Every lead enters our robot at the rear of its cast foot. We need the piece that closes that opening and carries the connectors. Sizes are in mm from the opening's centre, sideways then up.

- Casting: flat face 600 x 155; opening 524 x 100, but 114 high from -243 to -97. M6 threads at -278, 0 and 278, each at ±62.
- Two upright plug housings at -215 and -125: bodies 32 x 84 pass through, M4 screws 32 x 103 apart. With the plug on, the lead leaves 124 mm in front of the panel and drops to the floor.
- Battery case at 150: body 76 square with 18 mm corner radii, M4 screws 84 apart both ways.
- Air hose at (-55, -25), in a grommet for a 20 mm hole.
- Earth lug, M6, at (-55, 30).

Somebody will trip over a lead: allow 300 N. There is grinding dust and splashing. 400 a year.

The part is a flat cover with many openings, so it is laser-cut from S235 plate and needs no folds.

At 584 x 144 mm it laps the opening by 30 mm at the ends and 22 mm above and below, or 15 mm beside the plug housings. Six 6.6 mm holes take the casting's screws.

The thickness is 6 mm. It gives the M4 threads more than eight turns, so the connectors screw on from the front. It also carries a tug straight out. 300 N at the inner plug housing bends the two 29 mm strips above and below its window, which span 278 mm between screws. Each takes 150 x 153 x 125 / 278 = 10.3 N m, or about 59 MPa, and S235 yields at 235.

A tug downward sets the thickness. It acts 124 mm in front of the plate and tips the housing, so its upper screws pull with 300 x 124 / 103 = 361 N on the upper strip alone. The strip then takes 361 x 153 x 125 / 278 = 24.8 N m, or about 143 MPa. In a 4 mm plate it would be about 320 MPa, and the strip would stay bent.

The air hose needs a grommet for 6 mm plate. The earth screw has to be 14 mm long instead of 12, to fill the nut behind the plate.

The windows leave 1 mm round each body: 34 x 86 for the plugs, 78 square for the battery case. The small threads are drilled and tapped after cutting, and the edges are deburred.

The plate meets the casting without a gasket, so splash tightness has to be tested.

The model, in CadQuery:

```python
"""Connector panel, laid flat: x runs sideways and y up from the opening's centre, and z = 0 lies on the casting. In the names of places, y stands for sideways and z for up."""

import cadquery as cq


def four(x, y):
    return [(sx * x, sy * y) for sx, sy in ((1, 1), (-1, 1), (-1, -1), (1, -1))]


PANEL_T = 6  # at 4, a downward tug on a lead would leave the upper strip bent
PANEL_SCREWS = [(y, z) for y in (-278, 0, 278) for z in (-62, 62)]
SOCKET_Y, SOCKET_HOLES = (-215, -125), (16, 51.5)  # mates with bulkhead housings of size 16B, 32 x 103
BATTERY_Y = 150
BATTERY_HOLES = 42
AIR_AT = (-55, -25)
EARTH_AT = (-55, 30)


def around(centre, half):
    return [(centre + x, y) for x, y in four(*half)]


SOCKET_POINTS = [p for y in SOCKET_Y for p in around(y, SOCKET_HOLES)]
BATTERY_POINTS = around(BATTERY_Y, (BATTERY_HOLES, BATTERY_HOLES))

socket_windows = (
    cq.Workplane("XY")
    .pushPoints([(y, 0) for y in SOCKET_Y])
    .rect(34, 86)
    .extrude(PANEL_T)
    .edges("|Z")
    .fillet(3)
)
battery_window = (
    cq.Workplane("XY")
    .center(BATTERY_Y, 0)
    .rect(78, 78)
    .extrude(PANEL_T)
    .edges("|Z")
    .fillet(18)
)

result = (
    cq.Workplane("XY")
    .rect(584, 144)
    .extrude(PANEL_T)
    .edges("|Z")
    .fillet(6)
    .cut(socket_windows)
    .cut(battery_window)
    .faces(">Z")
    .workplane(origin=(0, 0, 0))
    .pushPoints(PANEL_SCREWS)
    .hole(6.6)
    .pushPoints([AIR_AT])
    .hole(20)
    .pushPoints(SOCKET_POINTS + BATTERY_POINTS)
    .hole(4)  # M4
    .pushPoints([EARTH_AT])
    .hole(6)  # M6, earth screw
)
```
